On each side of a 125 kg floor cabinet on castors, a rail on the 1.21 mm floor plate takes the weight of the equipment rack to two castors, whose middles lie 250 mm before and behind the cabinet's centre. Measured from that centre, the castors' inner M6 bolts come up at x 139 and 213, y ±227.5 mm and need threads there; a front upright, a 30 x 30 mm angle, stands with its outer corner at x 190, y -160.5, and a rear one at x 190, y 223 to 253, each bringing 250 N, or 500 N over a door sill. A raised cable box ends at x 115, the side wall begins at x 228.8, and the castors' outer nuts sit on the floor at y ±272.5; 3,000 rails are needed a year.

The floor plate alone would sag between castor and upright, so the rail has to be a beam. I fold an angle from 1.52 mm DC01: a flange of 101 mm that spans both rows of castor bolts, and a leg of 30 mm along its inner edge.

With 500 N from the front upright, 89.5 mm from the castor's middle on a span of 500 mm, the moment is about 37 N m. Beside the window the section modulus is some 370 mm³, which gives 99 MPa; this steel yields near 180.

The window of 64 x 300 mm takes out 0.23 kg. The front upright's side leg runs out over it by 20 mm, and bears on what is left and on its other leg. Four 8 mm holes centre weld nuts for the castor bolts. At 524 mm long, the rail stops short of the outer nuts. Laser cutting and two legs with one bend need no tool, and the part is symmetric, so one serves both sides.

The model, in FreeCAD:

```python
"""Base rail. Angle that lies on the floor over two castors and carries two uprights.

Drawn for the side where x is positive: x = 0 is the leg's face toward the cabinet's centre, 125 from that centre; y = 0 is the centre, and z = 0 the top of the floor plate.
"""

import FreeCAD as App
import Part
from FreeCAD import Vector
from math import sqrt

STOUT = 1.52
WELD_NUT_HOLE = 8
BASE_RAIL_X, BASE_RAIL_W, BASE_RAIL_H, BASE_RAIL_L, BASE_RAIL_WINDOW = 125, 101, 30, 524, (64, 300)
CASTOR_X, CASTOR_Y = 176, 250
CASTOR_HOLES = (74, 45)
SIDES = (-1, 1)
CORNERS = [(sx, sy) for sy in SIDES for sx in SIDES]  # front left, front right, rear left, rear right

CASTOR_BOLTS = [(sx * CASTOR_X + i * CASTOR_HOLES[0] / 2, sy * CASTOR_Y + j * CASTOR_HOLES[1] / 2) for sx, sy in CORNERS for i, j in CORNERS]
RAIL_BOLTS = sorted((x, y) for x, y in CASTOR_BOLTS if abs(y) < CASTOR_Y)

# Section of the bent sheet, with an inner radius of one thickness
y0 = -BASE_RAIL_L / 2
bend = 2 * STOUT
outer_mid = bend - bend / sqrt(2)
inner_mid = bend - STOUT / sqrt(2)

p1 = Vector(0, y0, BASE_RAIL_H)
p2 = Vector(0, y0, bend)
p3 = Vector(bend, y0, 0)
p4 = Vector(BASE_RAIL_W, y0, 0)
p5 = Vector(BASE_RAIL_W, y0, STOUT)
p6 = Vector(bend, y0, STOUT)
p7 = Vector(STOUT, y0, bend)
p8 = Vector(STOUT, y0, BASE_RAIL_H)

section = Part.Wire([
    Part.makeLine(p1, p2),
    Part.Arc(p2, Vector(outer_mid, y0, outer_mid), p3).toShape(),
    Part.makeLine(p3, p4),
    Part.makeLine(p4, p5),
    Part.makeLine(p5, p6),
    Part.Arc(p6, Vector(inner_mid, y0, inner_mid), p7).toShape(),
    Part.makeLine(p7, p8),
    Part.makeLine(p8, p1),
])
rail = Part.Face(section).extrude(Vector(0, BASE_RAIL_L, 0))

holes = [Part.makeCylinder(WELD_NUT_HOLE / 2, STOUT, Vector(x - BASE_RAIL_X, y, 0)) for x, y in RAIL_BOLTS if x > 0]

window_x, window_y = BASE_RAIL_WINDOW
window = Part.makeBox(window_x, window_y, STOUT, Vector((BASE_RAIL_W - window_x) / 2, -window_y / 2, 0))
window = window.makeFillet(10, [e for e in window.Edges if e.BoundBox.ZLength > STOUT / 2])

result = rail.cut(holes + [window])
Part.show(result)
```
